Sixty robots a year each need a guide in their column for the flat ribbon of six leads that feeds its 900 mm lift: the ribbon, 32.5 mm wide and 5 mm thick, hangs in a loop and rolls on and off the inside of a 1.5 mm aluminium front panel, and must neither wander sideways nor rub on the metal. Measured up from the column's mounting face, the line where the ribbon leaves the panel moves between 234 and 684 mm; a clamp holds the ribbon's end from 710 mm up, and the panel has four 4.5 mm holes at 280 and 630 mm, 24 mm either side of the ribbon's centre line. The space is dry, the only load is the ribbon's own push, and the part may be 80 mm wide and 15 mm deep, as the lift's shelf passes 18 mm from the panel.

The ribbon rolls along this part at every stroke, so I want a smooth, low-friction plastic. Acetal suits a dry space and mills cleanly from sheet.

The length runs from 220 to 690 mm. That covers the whole travel of the rolling line and ends 20 mm short of the clamp.

The channel is 38 mm wide, 2.75 mm more than the ribbon on each side, and 8 mm deep, so a 5 mm lead lies well below its edges. A 2 mm floor separates the ribbon from the panel.

The side walls are 11 mm wide because they carry the screws. Four M4 threads go through the full 10 mm depth, and the screws enter from outside the panel. No head or nut stands in the ribbon's way.

CAD program (build123d, mm):

```python
"""Ribbon trough. Guides the rolling loop, and keeps it off the front panel's metal.
Built flat: x across from the column's middle, y up from its mounting face, z toward the front panel, which it meets at z = 10."""

from build123d import *

PITCH = {2: 0.4, 2.5: 0.45, 3: 0.5, 4: 0.7, 5: 0.8, 6: 1}
RIBBON_Y = 38
TROUGH_BOTTOM, TROUGH_TOP, TROUGH_W, TROUGH_FLOOR, TROUGH_H = 220, 690, 38, 2, 10


def on_top(points, z):
    return [Location((x, y, z)) for x, y in points]


RIBBON_CLAMP_HOLES = (-24, 24)
TROUGH_HOLES = [(RIBBON_Y + y, z) for y in RIBBON_CLAMP_HOLES for z in (TROUGH_BOTTOM + 60, TROUGH_TOP - 60)]
INWARD = Align.CENTER, Align.CENTER, Align.MAX
CUT = Mode.SUBTRACT


def drill(places, diameter, depth):
    with Locations(*places):
        Cylinder(diameter / 2, depth, align=INWARD, mode=CUT)


def tap(places, size, depth, through=False):
    drill(places, size, depth)
    if not through:
        drill(places, size - PITCH[size], depth + 2 * PITCH[size])


def layer(sketch, z0, z1, mode=Mode.ADD):
    extrude(sketch.moved(Location((0, 0, z0))), z1 - z0, dir=(0, 0, 1), mode=mode)


def panel(x0, x1, y0, y1, radius=0):
    with BuildSketch() as plan:
        with Locations(((x0 + x1) / 2, (y0 + y1) / 2)):
            RectangleRounded(x1 - x0, y1 - y0, radius) if radius else Rectangle(x1 - x0, y1 - y0)
    return plan.sketch


with BuildPart() as trough:
    layer(panel(RIBBON_Y - 30, RIBBON_Y + 30, TROUGH_BOTTOM, TROUGH_TOP, 3), 0, TROUGH_H)
    layer(panel(RIBBON_Y - TROUGH_W / 2, RIBBON_Y + TROUGH_W / 2, TROUGH_BOTTOM, TROUGH_TOP), 0, TROUGH_H - TROUGH_FLOOR, CUT)
    tap(on_top(TROUGH_HOLES, TROUGH_H), 4, TROUGH_H, through=True)

result = trough.part
```
